A ring is wanted that slows a hydraulic piston over the end of its stroke. It sits loose in the cylinder's cap.

- A steel spigot on the piston, 66 mm in diameter with a tapered tip, enters the ring. It may arrive a few tenths off centre.
- The pocket is 79 mm in diameter. Between its seat and a circlip of 72 mm inside diameter there is 20.5 mm.
- With the spigot in, up to 200 L/min of oil must still leave, at less than 200 bar. Otherwise the cushion could stall the cylinder.
- When the piston starts back, oil must flow in freely past the ring.

Mineral oil, frequent end strokes. Every machine has four cylinders, each with one such ring: 160 a year.

Being loose is what makes the ring work. At 78 mm outside it has 0.5 mm all round to follow the spigot, and at 20 mm long it can lift 0.5 mm off its seat. I choose phosphor bronze, which can rub on the steel spigot without seizing.

The bore is 66.5 mm, which leaves a gap of 52 mm² round the spigot. Two slots, 3 mm wide and 1 mm deep, across the seat face add 6 mm². The gap is 0.25 mm high and, between the chamfers, 18 mm long, so friction holds the oil back. With oil of 46 mm²/s (ISO VG 46 at 40 °C), 200 L/min needs about 90 bar: 37 L/min leaves through the slots and 163 L/min through the gap, where friction takes 72 bar and bringing the oil to 52 m/s takes 18 bar. A bore of 66.3 mm would leave a gap only 0.15 mm high. There, 200 bar drives about 90 L/min through the gap and 55 L/min through the slots, which misses the 200 L/min by about 55; to pass it would take some 300 bar. The slots stay open even if the ring and spigot touch.

When oil comes in, it pushes the ring against the circlip and passes round its outside. The circlip would close that way, so the other face has two notches, 20 mm wide and 4 mm deep.

The ring is turned from hollow bar, then notched and slotted. All its faces are plain, so it needs no special tooling.

CAD program (build123d, mm):

```python
"""Cap cushion ring."""

import math
from collections import defaultdict
from build123d import *

EDGE = 1  # lead-in on bores and shaft ends
SPEAR_D = 66
CUSHION_PLAY = 0.5  # the bore over the spigot; with 0.3, friction would hold back too much oil
CUSHION_RING = (6, 20)
CUSHION_NOTCH = (20, 4)
THROTTLE = (3, 1)  # width and depth of each slot
ON_FACE = (Align.CENTER, Align.CENTER, Align.MIN)
TWIST_DRILL = 25


def polar(r, angle, centre=(0, 0)):
    return centre[0] + r * math.cos(math.radians(angle)), centre[1] + r * math.sin(math.radians(angle))


def heading(a, b):
    return math.degrees(math.atan2(b[1] - a[1], b[0] - a[0]))


def belt(posts, closed=True):
    """Lines and arcs round posts: (x, y) is a corner, (x, y, r) a circle that is passed turning left, or right if r < 0."""
    posts = [(*p, 0)[:3] for p in posts]
    runs = []
    for a, b in zip(posts, posts[1:] + posts[:closed]):
        way = heading(a, b) - math.degrees(math.asin((b[2] - a[2]) / math.dist(a[:2], b[:2])))
        runs.append((polar(a[2], way - 90, a), polar(b[2], way - 90, b), way))
    edges = []
    for k, (start, end, way) in enumerate(runs):
        edges.append((start, end))
        post = posts[(k + 1) % len(posts)]
        if post[2] and (closed or k + 1 < len(runs)):
            next_start, _, next_way = runs[(k + 1) % len(runs)]
            turn = (next_way - way) % 360 - 360 * (post[2] < 0)
            edges.append((end, polar(post[2], way + turn / 2 - 90, post), next_start))
    return edges


def draw(edges):
    """A sketch bounded by lines (two points) and arcs (three)."""
    with BuildSketch() as sketch:
        add(Face(Wire([Edge.make_line(*edge) if len(edge) == 2 else Edge.make_three_point_arc(*edge) for edge in edges])))
    return sketch.sketch


def outline(posts):
    return draw(belt(posts))


def drill(holes):
    """Cuts holes in the part being built; a blind one ends in the drill's point, or flat if it is too wide for a twist drill."""
    patterns = defaultdict(list)
    for hole in holes:
        patterns[hole[2:]].append(Plane(hole.at, z_dir=hole.along))
    for (d, depth, blind, pitch, thread), mouths in patterns.items():
        r = (d - pitch) / 2
        wall = [(d / 2, 0), (d / 2, depth)] if thread in (0, depth) else [(d / 2, 0), (d / 2, thread), (r, thread), (r, depth)]
        section = Plane.XZ * outline([(0, 0), *wall, (0, depth + (blind and 2 * r <= TWIST_DRILL) * r / math.tan(math.radians(59)))]).face()
        with Locations(*mouths):
            add(Solid.revolve(section, 360, Axis.Z), mode=Mode.SUBTRACT)


def ring_about_z(points, mode=Mode.ADD, roots=()):
    """Revolves a section of (r, z) in the part being built; roots are (corner, radius)."""
    points = [p for k, p in enumerate(points) if p[0] or points[k - 1][0] or points[(k + 1) % len(points)][0]]
    with BuildSketch(Plane.XZ) as section:
        Polygon(*points, align=None)
        for corner, radius in roots:
            fillet(section.vertices().sort_by_distance(corner)[0], radius)
    revolve(section.sketch, axis=Axis.Z, mode=mode)


def finished(builder, **features):
    """The built part, with the features that its maker needs to know."""
    part = builder.part
    part.features = {"holes": (), **features}
    return part


def contour(steps, edge):
    """(r, z) along steps of (d, length), or (d, d, length) for a cone; both ends chamfered by edge (negative in a bore)."""
    points, z = [], 0
    for step in steps:
        for point in ((step[0] / 2, z), (step[-2] / 2, z + step[-1])):
            if point not in points[-1:]:
                points.append(point)
        z += step[-1]
    if edge and len(steps[0]) == 2 and steps[0][0]:
        points[:1] = [(points[0][0] - edge, 0), (points[0][0], abs(edge))]
    if edge and len(steps[-1]) == 2 and steps[-1][0]:
        points[-1:] = [(points[-1][0], z - abs(edge)), (points[-1][0] - edge, z)]
    return points


def turned(outside, inside=None, edge=EDGE, holes=(), flats=(), roots=()):
    """A round piece on z = 0: steps outside and in the bore, then flats (y, z0, z1: all beyond y goes) and holes."""
    outer = contour(outside, edge)
    inner = contour(inside, -edge) if inside else [(0, 0), (0, outer[-1][1])]
    with BuildPart() as piece:
        ring_about_z([*outer, *inner[::-1]], roots=roots)
        for y, z0, z1 in flats:
            size = 2 * max(r for r, _ in outer)
            with Locations((0, y + math.copysign(size / 2, y), z0)):
                Box(size, size, z1 - z0, align=ON_FACE, mode=Mode.SUBTRACT)
        drill(holes)
    return finished(piece, outer=outer, inner=inner if inside else None, holes=holes, flats=flats)


d = SPEAR_D

(wall, length), (width, depth) = CUSHION_RING, CUSHION_NOTCH
ring = turned([(d + 2 * wall, length)], [(d + CUSHION_PLAY, length)])
with BuildPart() as piece:
    add(ring)
    with Locations((0, 0, length - depth)):
        Box(width, 2 * d, depth, align=ON_FACE, mode=Mode.SUBTRACT)
    Box(2 * d, *THROTTLE, align=ON_FACE, mode=Mode.SUBTRACT)

result = finished(piece, **ring.features)
```
